A robot joint's gear drives the next link through this part. A fitter must be able to part joint and link from outside with an open spanner. Datum: the link's face, z = 0, and the joint's axis; z points into the joint.

- Link: 118 mm face, 94 mm bore 7 mm deep, and behind it an opening of at least 32 mm for hub and wires. Ten M4 hexagon screws, already started in it, stand on a 103 mm circle at 30° steps from −60° to 60° and 120° to 240°. Heads are 2.8 mm high on 9 × 0.8 mm washers, tightened to 3.0 Nm. An M3 screw enters from the side at 90°, z = −3.25.
- Gear: 85 mm ring, face at z = 8; twelve M4 × 30 cap screws on a 77 mm circle, with threads from z = 18.
- Housing: 118 mm, standing still from z = 8.5.
- A slide ring with a rubber band over it, together 2.2 mm thick, closes the gap between rim and housing, flush with both. It lies on a step 1.2 mm wide in each, and comes off before the spanner goes in.
- Shaft bearing 37 × 7 mm from z = −3.5, then a 37 mm seal.
- An 18 mm wire tube turns with the part.
- Grease must stay in.
- Torque 250 Nm; 7,500 a year.

The screws are in the link before the joint arrives, so the rim has ten keyholes. The heads pass through 9.5 mm holes, and an 11° twist slides the shanks 9.9 mm along 4.5 mm slots.

The rim is 4 mm thick. That leaves a gap of 4.5 mm to the housing for 3.6 mm of head and washer, and for the spanner. Behind it the neck shrinks to 90 mm, 2 mm clear of the washers.

Friction carries the torque: at 3.0 Nm each screw pulls about 3,750 N, so ten hold 10 × 3,750 × 0.15 × 0.0515 = 290 Nm.

Everything else is round, so the part is turned from 6061-T6 and the keyholes are milled. One bore takes bearing and seal. A hub at the end holds the wire tube. The gear's screws sink into counterbores and keep 10 mm of metal under their heads, which leaves 10 mm of thread in the gear. A step 1.1 mm deep takes a 1.5 mm O-ring against the gear's face.

The model, in CadQuery:

```python
"""Large output flange."""

import math
import cadquery as cq

PILOT_PLAY = 0.05
GEAR_SLIP, BEARING_SLIP = 0.005, 0.005  # H6/h5: together they keep the rigid wave cam within 0.02 of runout
LEAD, EDGE = 0.5, 0.3  # lead-in chamfer, broken edge
CLEAR = {2: 2.2, 3: 3.4, 4: 4.5, 6: 6.6}
CAP_HEAD = {2: (3.8, 1.5), 3: (5.5, 2.5), 4: (7, 3), 6: (10, 5), 8: (13, 6)}  # ISO 4762: head, key
HEX_HEAD = {3: (5.5, 2, 7, 0.5), 4: (7, 2.8, 9, 0.8)}  # ISO 4017 on ISO 7089: flats, height, washer, its thickness
PILOT = 6.5
ALIGN_BITE = 2.7
BAND_LAP = 1.2
FRONT_BEARING_Z = -3.5
GLAND_DEPTH = 0.75

r = 59
rim_t, screw, bolt_r, twist = 4, 4, 51.5, 11
bolts = [group + 30 * k for group in (0, 180) for k in range(-2, 3)]
slide_t, band_t = 0.8, 1.4
band_r = r - slide_t - band_t
# The inside: size 25 gear, 76 mm motor, 6805 bearings
pilot_r, neck_r, hub_z = 47, 45, -12
gear_z, spline_r = 8, 42.5
output_bolt_r, output_bolts, oring = 38.5, 12, (66, 1.5)
bearing_r, tube_r = 18.5, 9


def chamfered(points):
    """A closed outline of (r, z) corners; a third number is that corner's chamfer."""
    out = []
    for k, (r, z, *size) in enumerate(points):
        for near in (points[k - 1], points[(k + 1) % len(points)]) if size else ():
            part = size[0] / math.hypot(near[0] - r, near[1] - z)
            out.append((r + (near[0] - r) * part, z + (near[1] - z) * part))
        if not size:
            out.append((r, z))
    return out


def at(r, angle):
    """A point at a radius and an angle."""
    return r * math.cos(math.radians(angle)), r * math.sin(math.radians(angle))


def keyhole_rim():
    """The male side in section, from the pilot's end to the neck: the slide ring lies on the rim's step."""
    step = rim_t - BAND_LAP
    return [(pilot_r - PILOT_PLAY, -PILOT, LEAD), (pilot_r - PILOT_PLAY, 0), (r, 0, EDGE), (r, step), (band_r, step), (band_r, rim_t), (neck_r, rim_t)]


def output_flange_profile():
    bearing, floor = bearing_r + BEARING_SLIP, FRONT_BEARING_Z - 1
    groove_r, groove_z = oring[0] / 2 + oring[1], gear_z - GLAND_DEPTH * oring[1]
    outside = [(tube_r + 2.5, hub_z, EDGE), (tube_r + 2.5, -PILOT), *keyhole_rim(), (neck_r, gear_z + 2, EDGE)]
    inside = [(spline_r + GEAR_SLIP, gear_z + 2, LEAD), (spline_r + GEAR_SLIP, gear_z), (groove_r, gear_z), (groove_r, groove_z), (bearing, groove_z, LEAD),
              (bearing, FRONT_BEARING_Z), (bearing - 2, FRONT_BEARING_Z), (bearing - 2, floor), (tube_r, floor, EDGE), (tube_r, hub_z)]
    return outside + inside


flange = cq.Workplane("XZ").polyline(chamfered(output_flange_profile())).close().revolve(360, (0, 0, 0), (0, 1, 0))

# Keyholes: a round entry for the screw head and an arc slot for its shank
slot_w = CLEAR[screw]
keyhole_d = HEX_HEAD[screw][2] + 0.5
slot_in, slot_out = bolt_r - slot_w / 2, bolt_r + slot_w / 2
keyhole = (
    cq.Workplane("XY", origin=(0, 0, -PILOT))
    .moveTo(slot_out, 0)
    .threePointArc((bolt_r, -slot_w / 2), (slot_in, 0))
    .threePointArc(at(slot_in, twist / 2), at(slot_in, twist))
    .lineTo(*at(slot_out, twist))
    .threePointArc(at(slot_out, twist / 2), (slot_out, 0))
    .close()
    .extrude(PILOT + rim_t)
    .union(
        cq.Workplane("XY", origin=(0, 0, -PILOT))
        .pushPoints([at(bolt_r, twist)])
        .circle(keyhole_d / 2)
        .extrude(PILOT + rim_t)
    )
)
for angle in bolts:
    flange = flange.cut(keyhole.rotate((0, 0, 0), (0, 0, 1), angle))

# Output screws, their heads sunk into the pilot's end
output_screw_z = screw + 0.5 - PILOT
screws = [at(output_bolt_r, 360 * (k + 0.5) / output_bolts) for k in range(output_bolts)]
flange = flange.cut(
    cq.Workplane("XY", origin=(0, 0, hub_z)).pushPoints(screws).circle(CLEAR[screw] / 2).extrude(gear_z + 4 - hub_z)
)
flange = flange.cut(
    cq.Workplane("XY", origin=(0, 0, output_screw_z))
    .pushPoints(screws)
    .circle((CAP_HEAD[screw][0] + 0.5) / 2)
    .extrude(-PILOT)
)

# Alignment hole, into the pilot from +Y
flange = flange.cut(
    cq.Workplane("XZ", origin=(0, pilot_r + 1, -PILOT / 2)).circle(3.1 / 2).extrude(ALIGN_BITE + 1.5)
)

result = flange
```
